- Second shaft of a small greased gear train. The same piece serves the two wheel drives and two brush drives of a household robot, so 800,000 are needed a year.
- It turns on a fixed 2 mm steel pin between two walls 11 mm apart. Heights count from the wall on the motor's side.
- Driven by a motor pinion: 12 teeth, module 0.5, 20°, profile shift +0.3, 15 mm away, height 0.2 to 3.5.
- Drives a wheel: 48 teeth, module 0.5, shift -0.3, 15 mm away, height 3.7 to 6.7. Its tips pass 2.65 mm from this part's axis.
- Each of the two stages reduces 4:1.
- Up to 2,000 rpm; peak torque 48 mN m, when a jammed drive wheel stalls its motor at 12 mN m.
- The motor-side wall has a groove round the pin, 3.7 to 6.2 mm across and 0.6 mm deep. The other wall is flat.

Two 4:1 stages on 15 mm centres fix the teeth: a 48-tooth wheel and a 12-tooth pinion, both of module 0.5, on one hub. The pinion is shifted by +0.3, which thickens its few teeth, and the wheel by -0.3, which keeps the centre distance.

Moulded acetal runs on a steel pin with little wear and needs no bush. At the peak the pinion carries 48/3 = 16 N, or 16/(3 × 0.5 × 0.25) = 43 MPa, which acetal, with a yield strength near 65 MPa, takes in a brief stall. In normal running, with 2.2 mN m from the motor, it is 8 MPa.

The wheel spans heights 0.4 to 3.4 mm, 0.3 mm short of its neighbour. A ring 1.2 mm deep is cored out of its face to even the walls. The hub is 10.8 mm long, which leaves 0.2 mm of float. Its far end is 4.7 mm across, to clear the neighbour's tips.

The foot is wider, 5.8 mm. There the gate can sit 2.4 mm from the axis, over the wall's groove, so its stub never rubs. The bore is 2.12 mm, chamfered at both ends.

The model, in CadQuery:

```python
"""First idler."""

import math
import cadquery as cq


def polar(centre, reach, angle):
    return (centre[0] + reach * math.cos(math.radians(angle)), centre[1] + reach * math.sin(math.radians(angle)))


ORIGIN = (0, 0)
FINE_DRAFT = 0.6
PLAY = 0.3
MODULE = 0.5
SHIFT = 0.3
BACKLASH = 0.1
PINION = 12
IDLER = 48
CHAMBER = 11
GEAR_PIN = 2
IDLER_HUB = 4.7
LAYERS = [(0.4, 3.4), (3.7, 6.7), (7.0, 10.7)]
IDLER_GATE = (2.4, 0.9)


def tip_r(module, teeth):
    return module * (teeth / 2 + 1 + (SHIFT if teeth == PINION else -SHIFT))


def gear(module, teeth, z0, z1):
    """An involute spur gear, 20 degrees, with a tooth on +x. Pinions are shifted out, wheels in."""
    shift, pressure = SHIFT if teeth == PINION else -SHIFT, math.radians(20)
    pitch, tip = module * teeth / 2, tip_r(module, teeth)
    base, root = pitch * math.cos(pressure), tip - 2.25 * module
    involute = lambda a: math.tan(a) - a
    thick = module * (math.pi / 2 + 2 * shift * math.tan(pressure)) - BACKLASH / 2
    half = lambda r: math.degrees(thick / (2 * pitch) + involute(pressure) - involute(math.acos(min(base / r, 1))))
    at = lambda r, side, k=0: polar(ORIGIN, r, 360 * k / teeth + side * half(r))
    middle = (base + tip) / 2
    profile = cq.Workplane("XY", origin=(0, 0, z0)).moveTo(*at(root, -1))
    for k in range(teeth):
        profile = (
            profile.lineTo(*at(base, -1, k))
            .threePointArc(at(middle, -1, k), at(tip, -1, k))
            .lineTo(*at(tip, 1, k))
            .threePointArc(at(middle, 1, k), at(base, 1, k))
            .lineTo(*at(root, 1, k))
            .lineTo(*at(root, -1, k + 1))
        )
    return profile.close().extrude(z1 - z0)


layer = 0

(low, high), (_, top) = LAYERS[layer], LAYERS[layer + 1]
gated = 2 * IDLER_GATE[0] + 1
foot, head = gated, IDLER_HUB

recess = cq.Workplane("XY", origin=(0, 0, low)).circle(18.4 / 2).circle(9.6 / 2).extrude(1.2)
foot_hub = cq.Workplane("XY", origin=(0, 0, 0.1)).circle(foot / 2).extrude(low + 0.9, taper=-FINE_DRAFT)
# The head has its true size at the chamber's end
head_r = head / 2 + (CHAMBER - top) * math.tan(math.radians(FINE_DRAFT))
head_hub = cq.Workplane("XY", origin=(0, 0, top)).circle(head_r).extrude(CHAMBER - 0.1 - top, taper=FINE_DRAFT)
bore = cq.Workplane("XY").circle((GEAR_PIN + 0.12) / 2).extrude(CHAMBER)

wheel = (
    gear(MODULE, IDLER, low, high)
    .cut(recess)
    .union(gear(MODULE, PINION, high, top + 0.1))
    .union(foot_hub)
    .union(head_hub)
    .cut(bore)
)
# Lead-ins at both mouths of the bore
wheel = wheel.faces("<Z or >Z").edges(cq.selectors.RadiusNthSelector(0)).chamfer(PLAY)

result = wheel
```
